Please design the rear cover for the speed control of a fan unit. It shields a 230 V, 0.26 A triac board inside a stainless case, in air of 5 to 40 °C, and clamps the board in place.

The datum is the shaft's axis on the back face of the control's chassis; seen from inside the case, x is right, y up and z toward you. The cover seats on that face through a wall cutout 46 mm wide and 68 mm high, with 2 mm corner radii. Two chassis posts at (14.5, 25.5) and (-14.5, -25.5) end at z = 16, with pilot holes that narrow from 2.5 to 2.1 mm. On them lies the board, 39 x 60 x 1.6 mm, with 3.2 mm holes. Its parts need 10 mm behind it.

Wires are joined to a terminal at (-13, 22) after the cover is on. They leave toward -x; keep 11 mm free in y, and access from behind. A trimmer at (1, -22) is set by screwdriver. Beyond the clamping there is no load. We build 2,000 a year.

Mains parts sit inside, so the cover has to insulate and must not feed a fire. That points to flame-retardant polycarbonate, injection moulded as one open box with 1.8 mm walls and 1° of draft.

At its rim it measures 45 x 67 mm, which leaves 0.5 mm all round in the cutout. Inside, the board has about 0.9 mm at its sides and 1.4 mm at its ends. The depth of 29.6 mm is 17.6 mm to the board's rear face, 10.2 mm for its parts and the 1.8 mm end wall.

Two hollow posts reach down to the board and press it on the chassis posts, so the same two 2.9 mm tapping screws hold cover and board. Their holes narrow from 3.6 to 3.2 mm.

The terminal gets a notch 11.4 mm wide through side and end wall. Being open toward the end, it needs no slide in the mould. A 5 mm hole lets a screwdriver reach the trimmer. The triac gives off only about 0.26 A × 1.2 V = 0.3 W, so I add no vents.

The model, in CadQuery:

```python
"""Back box."""

import cadquery as cq

DRAFT = 1
WALL = 1.8
BOX_W, BOX_L, BOX_H, POST_D, POSTS = 45, 67, 29.6, 6.5, ((14.5, 25.5), (-14.5, -25.5))
BOARD_T = 1.6
TERMINAL_AT = (-13, 22)
TRIMMER_AT = (1, -22)
POT_H = 16
M3_CLEAR = 3.2


def terminal_notch():
    return cq.Workplane(
        origin=(TERMINAL_AT[0] - 3, TERMINAL_AT[1], POT_H + BOARD_T)
    ).box(18, 11.4, BOX_H, centered=(True, True, False))


board_top = POT_H + BOARD_T

box = (
    cq.Workplane("XY")
    .placeSketch(cq.Sketch().rect(BOX_W, BOX_L).vertices().fillet(4))
    .extrude(BOX_H, taper=DRAFT)
    .faces(">Z")
    .edges()
    .fillet(2.5)
    .faces("<Z")
    .shell(-WALL)
)

post = cq.Solid.makeCone(POST_D / 2 - 0.2, POST_D / 2, BOX_H - WALL - board_top)
bore = cq.Solid.makeCone(M3_CLEAR / 2 + 0.2, M3_CLEAR / 2, BOX_H - board_top)
post_points = cq.Workplane(origin=(0, 0, board_top)).pushPoints(POSTS)

box = (
    box.union(post_points.eachpoint(lambda loc: post.moved(loc)))
    .cut(post_points.eachpoint(lambda loc: bore.moved(loc)))
    .cut(terminal_notch())
)

trimmer_hole = (
    cq.Workplane(origin=(*TRIMMER_AT, BOX_H)).circle(2.5).extrude(-WALL)
)

result = box.cut(trimmer_hole)
```
